- First gear of a robot's elbow drive; it sits on the servo motor. Datum: the shoulder of the motor's shaft.
- Shaft: 24 mm across, 52 mm long, with an 8 x 7 x 40 key and an M8 thread in its end. Washer and screw head take 8.4 mm beyond the pinion.
- Mating wheel: 76 teeth, module 2, 20°, from 39 to 67 mm; centre distance 100 mm.
- A reducer's fixed case crosses the axis at 71 mm. Nothing that turns may touch it.
- The pinion goes in with the motor, through a 56 mm bore.
- 28.7 N m peak, up to 4,200 rpm, both ways, in grease.
- Flanks to quality 6, as servo gears want. The shop has no machine to hone them after hardening.
- Volume: 800 a year.

With 76 teeth on the wheel and 100 mm between centres, the pinion has 24 teeth and is 52 mm across, which passes the 56 mm bore.

The fixed case decides the length. At 61 mm, washer and screw head end at 69.4 mm and turn 1.6 mm clear. The teeth run from 33 to 61 mm, so only 22 mm of them meet the wheel. That is enough: 28.7/0.024 = 1,196 N gives about 80 MPa at the root, low for case-hardened 16MnCr5.

The hub is 40 mm across, below the 43 mm root circle, so the hob runs out freely. Over the keyway 6.4 mm of steel remains under the teeth. Bore and keyway go right through, which lets a broach pass.

It is turned, broached, hobbed and hardened; then its bore is ground so that the teeth run true to the shaft, and its flanks are honed last.

Without the honing it would miss quality 6. Hardening warps the flanks, and left so they would end at about quality 8 or 9, which is loud at a pitch speed of 10.6 m/s. Honing brings them to quality 6, and is bought from an outside firm: the hob leaves about 0.03 mm on each flank, and the hone takes it off once the bore is ground. The model below shows the flanks as honed, so the hob's stock comes on top of it.

CAD program (FreeCAD, mm):

```python
"""Elbow pinion."""

import math
import FreeCAD as App
import Part
from FreeCAD import Vector

LEAD = 0.5  # lead-in chamfer
KEY_PLAY = 0.01


def polar(radius, angle):
    return Vector(radius * math.cos(math.radians(angle)), radius * math.sin(math.radians(angle)), 0)


def keyway(key, z0, z1):
    shaft, width, height, depth = key
    # From the axis to the floor of the hub's keyway
    floor = round(shaft / 2 - depth + height + 0.1, 1)
    hub_width = width + KEY_PLAY
    return Part.makeBox(floor, hub_width, z1 - z0, Vector(0, -hub_width / 2, z0))


# Flanks are drawn as honed; the hob leaves about 0.03 more on each
MODULE, PRESSURE_ANGLE, BACKLASH = 2, 20, 0.04  # each tooth is thinned by the last


def involute(base, radius):
    angle = math.acos(min(base / radius, 1))
    return math.tan(angle) - angle


def spline(points):
    curve = Part.BSplineCurve()
    curve.interpolate(points)
    return curve.toShape()


def spur_face(teeth):
    """Involute teeth, the first on +x."""
    pitch = MODULE * teeth / 2
    base, root, tip = pitch * math.cos(math.radians(PRESSURE_ANGLE)), pitch - 1.25 * MODULE, pitch + MODULE
    half, foot = (math.pi * MODULE / 2 - BACKLASH) / (2 * pitch) + involute(base, pitch), max(base, root)
    flank = [(r, math.degrees(half - involute(base, r))) for r in (foot + (tip - foot) * (k / 4) ** 1.4 for k in range(5))]
    edges, wide, land = [], flank[0][1], flank[-1][1]
    for k in range(teeth):
        here, on = 360 * k / teeth, 360 * (k + 1) / teeth
        edges.append(spline([polar(r, here - a) for r, a in flank]))
        edges.append(Part.Arc(*(polar(tip, here + a) for a in (-land, 0, land))).toShape())
        edges.append(spline([polar(r, here + a) for r, a in flank[::-1]]))
        if foot > root:
            edges.append(Part.makeLine(polar(foot, here + wide), polar(root, here + wide)))
        edges.append(Part.Arc(*(polar(root, a) for a in (here + wide, (here + on) / 2, on - wide))).toShape())
        if foot > root:
            edges.append(Part.makeLine(polar(root, on - wide), polar(foot, on - wide)))
    return Part.Face(Part.Wire(edges))


KEY_24 = (24, 8, 7, 4)  # DIN 6885 parallel key: shaft, width, height, depth
ELBOW_PINION_TEETH = 24
WHEEL_WIDTH = 28


def motor_pinion(teeth, length, width, hub, key):
    """Keyed on a motor's shaft, from its shoulder."""
    rim = spur_face(teeth).extrude(Vector(0, 0, width))
    rim.translate(Vector(0, 0, length - width))

    collar = Part.makeCylinder(hub / 2, length - width)
    collar = collar.makeChamfer(LEAD, [e for e in collar.Edges if e.BoundBox.ZMax < LEAD])
    gear = rim.fuse(collar)

    r = key[0] / 2
    gear = gear.cut(Part.makeCylinder(r, length))
    gear = gear.cut(Part.makeCone(r + LEAD, r, LEAD))
    gear = gear.cut(Part.makeCone(r, r + LEAD, LEAD, Vector(0, 0, length - LEAD)))
    return gear.cut(keyway(key, 0, length))


result = motor_pinion(ELBOW_PINION_TEETH, 61, WHEEL_WIDTH, 40, KEY_24)  # its screw's head turns clear of the reducer's case
Part.show(result)
```
